Melt pressure bends the floor of a mould's core plate. Two posts under it pass part of the load to the clamping plate.

- Each post stands between two flat ground plates, held apart elsewhere by spacers 90 mm high, ±0.01 mm.
- It must touch both plates before the load comes, without lifting the core plate noticeably off the spacers.
- Ejector plates slide past it over 40 mm. Their hole round it is 44 mm across, and must not rub.
- An M10 screw comes up through the clamping plate on the post's axis and enters it by 15 mm.
- Melt pressure: 300 kN on the floor, taken as 150 kN a post with no help from the spacers. Separately, the clamp force shortens the spacers by 0.02 mm.
- 400 a year.

This is a short column, so bearing area matters most. At 40 mm across it has 2 mm of room all round in the ejector plates. On the threaded end, inside the chamfers, about 1,100 mm² bears, so 150 kN gives 136 MPa. C45 carries that unhardened.

Bright bar already has the right diameter. It is sawn, faced and tapped on the lathe, and only the ends are ground.

The height is 90.02 mm, ±0.01 mm. Against the spacers' own ±0.01 mm, the post is never the lower one, and at most 0.04 mm higher. With the clamp force shortening the spacers by 0.02 mm, it then sees up to 210,000 x 0.06 / 90 = 140 MPa over its full 1,257 mm², which makes 160 MPa on the threaded end. Even with the melt pressure's 136 MPa on top, 296 MPa stays just below C45's yield point of about 300 MPa. The M10 thread is 20 mm deep, so the screw does not bottom.

The model, in FreeCAD:

```python
"""Support pillar."""

import FreeCAD as App
import Part
from FreeCAD import Vector

M10 = (10, 1.5, 8.5)  # d, pitch, drill
RUN_OUT = 3  # pitches drilled past a blind thread
SPACER_H = 90
MOUTH = 0.5
HEAD_CHAMFER = 0.5
SUPPORT_D = 40
SUPPORT_H = SPACER_H + 0.02
SUPPORT_TAP = 20


def chamfered_hole(d, depth):
    hole = Part.makeCylinder(d / 2, depth)
    return hole.fuse(Part.makeCone(d / 2 + MOUTH, d / 2, MOUTH))


def blind_thread(thread, depth):
    d, pitch, drill = thread
    hole = chamfered_hole(d, depth)
    return hole.fuse(Part.makeCylinder(drill / 2, depth + RUN_OUT * pitch))


pillar = Part.makeCylinder(SUPPORT_D / 2, SUPPORT_H)
rims = [e for e in pillar.Edges if isinstance(e.Curve, Part.Circle)]
pillar = pillar.makeChamfer(HEAD_CHAMFER, rims)
pillar = pillar.cut(blind_thread(M10, SUPPORT_TAP))

result = pillar.removeSplitter()
Part.show(result)
```
